Each front wheel of a small tracked vehicle needs a bearing carrier on the hull's flat side that also sets the track's tension, 3 mm each way from the middle. The datum is the wheel's axis where it meets the hull's side. M3 threads lie 11 and 24 mm behind it at axis height, and a ledge 1.5 mm wide runs 5.5 mm below it, from 3 to 34 mm behind. The 3 mm axle turns in two bronze bushes, 6 mm outside and 4 mm long overall, each with a flange 9 x 1.5 mm. Its collar faces the hull 11.3 mm out, and a 6 mm clip goes on from above at its inner end, about 2.6 mm out. The wheel's middle is 16.7 mm out and takes 33 N upward, a 30 N sideways knock at 16 mm radius, or 12.7 N rearward from the track. Twenty a year serve both sides of the vehicle, indoors.

Sliding along the hull sets the tension, so the block is a plain bar, 38 x 11 x 9.5 mm, with two slots 3.4 mm wide that let it move 3 mm each way under its screws, which then clamp it against the track's pull. Its lower face rides on the ledge. When the wheel is pushed up with the block fully forward, the block bears on its front screw and its tail presses on the ledge with 33 x 14 / 17 = 27 N, so it can hardly tilt.

Both bushes share one 6 mm bore, reamed in one pass to keep them in line. The outer flange sits on the outside face. The inner one lies in a channel 9.6 mm wide and 4.2 mm deep, open at top and bottom so that the axle's clip can go on with the block in place.

PETG is tough enough for knocks. The block prints solid on its outer face, with bore and slots upright and round. It is symmetrical about the axis height, so turned over it fits the other side.

The model, in build123d:

```python
"""Axle block. The axle is the z axis, the hull's side z = 0. Turned over, it serves the other side."""

from build123d import *

HULL_L, HULL_W = 145, 61
M3_HOLE = 3.4
FRONT_X = 65.5
BLOCK_H, BLOCK_SPAN = 11, 80
BLOCK_TAIL, BLOCK_SCREWS_AT, TENSION = 31, (11, 24), 3  # behind the axle, and the travel each way
CHANNEL_W, CHANNEL_DEPTH = 9.6, 4.2  # for the inner flange and the clip
AXLE_BUSH, BUSH_LEAD_IN = dict(bore=3, d=6, length=4, flange_d=9, flange_t=1.5, edge=0.2), 0.4
BLOCK_T = (BLOCK_SPAN - HULL_W) / 2
UP = (Align.CENTER, Align.CENTER, Align.MIN)

nose = HULL_L / 2 - FRONT_X
with BuildPart() as block:
    with BuildSketch():
        with Locations(((nose - BLOCK_TAIL) / 2, 0)):
            Rectangle(nose + BLOCK_TAIL, BLOCK_H)
        with Locations(*[(-behind, 0) for behind in BLOCK_SCREWS_AT]):
            SlotCenterToCenter(2 * TENSION, M3_HOLE, mode=Mode.SUBTRACT)
        Circle(AXLE_BUSH["d"] / 2, mode=Mode.SUBTRACT)
    extrude(amount=BLOCK_T)
    Box(CHANNEL_W, BLOCK_H, CHANNEL_DEPTH, align=UP, mode=Mode.SUBTRACT)
    chamfer([edge for edge in block.edges().filter_by(GeomType.CIRCLE) if edge.is_closed], BUSH_LEAD_IN)

result = block.part
```
